At one end of a tether reel's drum, a shaft end must carry the drum in its bearing and close a sealed can inside it. Zero is the inner face of the drum's plastic flange, with outward positive. The flange is 8 mm thick, has a 30 mm hole and takes four M6 screws on a 58 mm circle. A 6005 bearing (25 by 47 by 12 mm) starts at 15.8 mm. The can lies inward: 110 mm across, 84 mm bore, with an O-ring in its end face and six M3 screws on a 101 mm circle. It holds a slip ring with four M4 screws on a 66 mm circle, whose still 14 mm shaft passes out along the axis into a gasketed junction box; that box and the bearing's rubber seals keep spray out of the open bore. The bearing sees about 630 N, and the tether pulls on the can with up to 450 N. Spray and salt; 40 a year.

Bearing seat, can spigot and bore must run true to each other, so the piece is turned from 6061 bar and anodised.

A disc 110 mm across and 14 mm thick is both the drum's hub and the can's lid. Its outer face takes the plastic flange on a 29.9 mm journal, which ends in a shoulder for the bearing. On the inside a 4 mm spigot of 83.9 mm centres the can, and the flat rim around it presses on the O-ring.

All threads are blind, 6 to 8 mm deep, so no screw hole leaks into the can.

The 16 mm bore leaves 1 mm around the still shaft. It hardly weakens the shaft: 630 N at 21.8 mm from the disc, on a section of 2,409 mm³, is 6 MPa. The tether's 450 N makes 75 N on each of the can's six screws.

The part in FreeCAD (millimetres):

```python
"""Hollow stub."""

import math
import FreeCAD as App
import Part
from FreeCAD import Vector

PITCH = {2.5: 0.45, 3: 0.5, 4: 0.7, 5: 0.8, 6: 1, 8: 1.25, 10: 1.5, 16: 1.5, 20: 1.5}
TAB_THREAD = 6.2
CAP_THREAD = 7
HUB_THREAD = 8
TUBE_D = 110
FLANGE_BORE = 84
CAP_T = 6
CAP_SPIGOT = 4
CAP_SCREW_R = 50.5
REEL_HALF = 227
PACK_X = (-211, 177)
STUB_PCD = 58
STUB_D = 30
STUB_BORE = 16
HUB_FLANGE = (TUBE_D, 14)
SLIP_PCD = 66
BEARING = (25, 47, 12)  # 6005-2RS
DRUM_PLAY = 0.2
UP = Vector(0, 0, 1)
DOWN = Vector(0, 0, -1)


def half_section(outside, bore):
    """The section of a turned piece from its outside, as (diameter, z) with z rising, and the diameter of its bore."""
    corners = outside + [(bore, outside[-1][1]), (bore, outside[0][1])]
    points = [Vector(d / 2, 0, z) for d, z in corners]
    return Part.Face(Part.makePolygon(points + points[:1]))


def tapped(d, depth, point, way):
    """A blind tapped hole, from point along way, drilled two pitches deeper than its thread."""
    thread = Part.makeCylinder(d / 2, depth, point, way)
    drill = Part.makeCylinder((d - PITCH[d]) / 2, depth + 2 * PITCH[d], point, way)
    return thread.fuse(drill)


def polar(r, angle):
    return r * math.cos(math.radians(angle)), r * math.sin(math.radians(angle))


def circle_of(r, count, first=0):
    return [polar(r, first + k * 360 / count) for k in range(count)]


CAP_SCREWS = circle_of(CAP_SCREW_R, 6)
STUB_SCREWS = circle_of(STUB_PCD / 2, 4, 45)
SLIP_SCREWS = circle_of(SLIP_PCD / 2, 4)
CAP_OUT = [(FLANGE_BORE - 1.1, -CAP_SPIGOT), (FLANGE_BORE - 0.1, 0.5 - CAP_SPIGOT), (FLANGE_BORE - 0.1, 0), (TUBE_D, 0), (TUBE_D, CAP_T - 1), (TUBE_D - 2, CAP_T)]


def stub_profile(flange, reach, tail):
    """A stub shaft from its flange's inner face outward; reach: from the drum flange's inner face to the reel's side plate; the bearing starts DRUM_PLAY before it."""
    d, t = flange
    seat, shoulder = BEARING[0] + 0.01, reach - DRUM_PLAY
    return [(d - 1, -t), (d, 0.5 - t), (d, 0), (STUB_D - 0.1, 0), (STUB_D - 0.1, shoulder), (seat, shoulder), (seat, reach + BEARING[2]), *[(e, reach + z) for e, z in tail]]


LEFT_REACH = REEL_HALF + PACK_X[0]
HUB_FACE = -HUB_FLANGE[1] - CAP_SPIGOT
LEFT_STUB = [(d, z - HUB_FLANGE[1]) for d, z in CAP_OUT[:3]] + stub_profile(HUB_FLANGE, LEFT_REACH, [(BEARING[0] - 1, BEARING[2] + 2)])
HUB_THREADS = [(6, HUB_THREAD, STUB_SCREWS, 0, DOWN), (4, TAB_THREAD, SLIP_SCREWS, HUB_FACE, UP),
               (3, CAP_THREAD, CAP_SCREWS, -HUB_FLANGE[1], UP)]

stub = half_section(LEFT_STUB, STUB_BORE).revolve(Vector(0, 0, 0), UP, 360)
for d, depth, screws, z, way in HUB_THREADS:
    stub = stub.cut([tapped(d, depth, Vector(x, y, z), way) for x, y in screws])

result = stub.removeSplitter()
Part.show(result)
```
